A barn door on an outdoor lamp trims the beam's left and right edges with two equal flaps. They are the first to fold over the lens, and another pair closes over them. Measure from the flap's hinge axis and centre line.

- Two hinge clamps, 13 mm wide, stand 61 mm either side of the centre line. Each takes an M4 screw 12 mm from the axis and covers the flap out to 18.5 mm. The hinge's eye needs 3.5 mm round the axis.
- The partner's axis is 180 mm away. Folded, the two must overlap.
- When all is folded, the other pair's nuts reach in to about 73.5 mm from the centre line, 25 to 33 mm from this axis.
- The hinge holds 0.4 N m, but only 0.16 N m once its paint has worn off; the flap's weight may use half of the lesser figure.
- 10 N at the tip must not leave it bent.
- It is handled with bare hands, in rain.
- 4,000 are needed a year.

Nothing lies under this flap that it must step over, so it stays flat: 0.8 mm DC01 steel, laser cut and powder coated, with no bend to pay for.

It reaches 99 mm from the axis, so the two flaps overlap by 18 mm. The root is 152 mm wide and carries both clamps with at least 7 mm to spare at each side. A parallel flap of that width would run into the other pair's nuts, so it tapers to 133 mm at the tip. At 29 mm from the axis its edge is then 73.5 mm from the centre line. That is right at the nuts, and a corner may brush the edge in the last degree of folding.

It weighs 85 g, with its centre of mass about 50 mm out: 0.085 × 9.81 × 0.05 = 0.042 N m. The holes are 4.5 mm for M4, 8 mm in from the edge. The tip corners have a 9 mm radius. Left square, the cut edges could cut a bare hand, and powder would lie too thin on them to keep out rain. So all of them, the holes' too, are rounded to 0.3 mm on both faces in a brush machine before coating. That leaves 0.8 − 2 × 0.3 = 0.2 mm of straight edge between the two roundings.

CAD program (CadQuery, mm):

```python
"""Side flap."""

import cadquery as cq

FLAP_T = 0.8
FLAP_ROOT = 4
ROOT_R, TIP_R = 2.5, 9
EDGE_R = 0.3  # on all cut edges, both faces, before coating
SIDE_ROOT_W, SIDE_TIP_W, SIDE_TIP = 152, 133, 99
STRAP_PITCH = 122
STRAP_HOLE = 12
M4_CLEAR = 4.5
STRAP_PLACES = [(side * STRAP_PITCH / 2, STRAP_HOLE) for side in (-1, 1)]


def tapered(near, near_w, far, far_w):
    """Corners of a tapered stretch of flap."""
    return [(-near_w / 2, near), (near_w / 2, near), (far_w / 2, far), (-far_w / 2, far)]


flap = (
    cq.Workplane("XY")
    .polyline(tapered(FLAP_ROOT, SIDE_ROOT_W, SIDE_TIP, SIDE_TIP_W))
    .close()
    .extrude(FLAP_T / 2, both=True)
)
flap = flap.edges("|Z").edges("<Y").fillet(ROOT_R)
flap = flap.edges("|Z").edges(">Y").fillet(TIP_R)
flap = (
    flap.faces(">Z")
    .workplane(origin=(0, 0, 0))
    .pushPoints(STRAP_PLACES)
    .hole(M4_CLEAR)
)
flap = flap.faces("|Z").edges().fillet(EDGE_R)

result = flap
```
